Four of these keep a lifting deck upright while separate screws raise it. They also end its travel at the top.

- Datum: underside of the deck's pad. The post hangs from it by one M10 screw, which enters 18 mm.
- Guide: two acetal bushes in a fixed housing, with bores that leave a 30 mm shaft 0.22 mm of play. Their outer faces lie 0 and 82 mm below the datum when the deck is down.
- Stroke: 85 mm. At the top, a 40 mm washer under the post meets the lower bush; its M10 screw enters 19 mm.
- Side load: 810 N when the laden vehicle brakes, possibly all on one post.
- Pull at the upper stop: 14 kN at most, if one post meets it first.
- Splashes of disinfectant; no regular greasing.
- 400 a year.

The bushes want a smooth, round 30 shaft that does not rust. Centreless-ground stainless bar to h9 has that surface as bought, so the lathe only cuts it to length, chamfers the ends by 1 and taps them.

The length follows from the travel: 82 of guide plus 85 of stroke is 167. The washer then meets the lower bush exactly at full lift, and no separate stop is needed.

With the deck up, the load acts about 98 from the middle of the upper bush. One post alone sees 810 × 98 = 79 Nm, and a 30 bar has a modulus of 2,650 mm³, so it bends with 30 MPa.

Each end has an M10 thread 25 deep, which takes the 18 and 19 of screw with room left. At the stop, 14 kN on the screw's 58 mm² is 241 MPa, so these screws should be of a high grade. Both ends are alike, so the post cannot be fitted upside down.

The model, in FreeCAD:

```python
"""Guide post. Of centreless-ground stainless bar, 30 h9, whose face runs in the bushes as it is bought.
z = 0 is its lower end; the underside of the deck's pad lies on its upper end, at z = 167."""

import FreeCAD as App
import Part
from FreeCAD import Vector

STROKE = 85
POST_D = 30
GUIDE_L = 82

h = GUIDE_L + STROKE
post = Part.makeCylinder(POST_D / 2, h)
post = post.makeChamfer(1, [e for e in post.Edges if isinstance(e.Curve, Part.Circle)])
post = post.cut(Part.makeCylinder(10 / 2, 25))
post = post.cut(Part.makeCylinder(10 / 2, 25, Vector(0, 0, h - 25)))

result = post
Part.show(result)
```
